Two belt rollers turn on fixed axles, one at each end. Design that axle.
- It stands on a flat steel face and is held by one M10 screw from behind, on its own axis.
- The roller's end is 11 mm from that face. Flush with it sits a self-aligning bearing 2204: bore 20, width 18, inner ring 28.6 mm across.
- The inner ring must slide 2 mm each way along the axle, so that heat and width errors do not load the bearing.
- The belt pulls with up to 1000 N on each axle, at the bearing's middle.
- The axle does not turn. Flour and damp cleaning.
- Four per machine, 120 a year.

A 1000 N pull acts 20 mm from the mounting face, so the axle has to resist 20 Nm of tilting on one screw. A 40 mm foot with a 1 mm chamfer does that. At 20 / 0.019 = 1050 N of tension in the screw it would just tip over its edge; to keep a round foot from lifting anywhere takes four times as much, about 4200 N. An M10 screw tightened to 30 Nm gives about 30 / (0.2 x 0.010) = 15000 N.

It is turned from stainless 304 bright bar. The foot is 6 mm thick and stays clear of the roller even when that floats toward it. A 26 mm neck ends 9 mm from the face. It can touch the bearing's inner ring but not its seal.

The seat is 19.985 mm across, a sliding fit, and 23 mm long: 18 for the bearing, 4 for the float and 1 for the chamfer. At its root, with the M10 thread running right through, the stress is 1000 x 11 / 736 = 15 MPa.

CAD program (CadQuery, mm):

```python
"""Stub axle."""

import cadquery as cq

INNER = 1000  # from the middle to each housing
ROLLER_L = 1962
HUB_HEAD = 8
BEARING_BORE = 20
ROLLER_BEARING_W = 18
AXLE_SLIDE, ROLLER_FLOAT = 0.015, 2  # a roller's inner rings slide on g6 seats, this far each way
AXLE_D = 40
AXLE_NECK = 26
ROLLER_END = ROLLER_L / 2 + HUB_HEAD

edge = 1  # a chamfer on each outer corner

axle = (
    cq.Workplane("XY")
    .circle(AXLE_D / 2)
    .extrude(INNER - ROLLER_END - ROLLER_FLOAT - 3)
    .edges("%CIRCLE")
    .chamfer(edge)
    .faces(">Z")
    .workplane()
    .circle(AXLE_NECK / 2)
    .extrude(3)
    .faces(">Z")
    .edges()
    .chamfer(edge)
    .faces(">Z")
    .workplane()
    .circle((BEARING_BORE - AXLE_SLIDE) / 2)
    .extrude(ROLLER_BEARING_W + 2 * ROLLER_FLOAT + 1)
    .faces(">Z")
    .edges()
    .chamfer(edge)
)

# A thread right through.
axle = axle.faces(">Z").workplane().hole(10)

result = axle
```
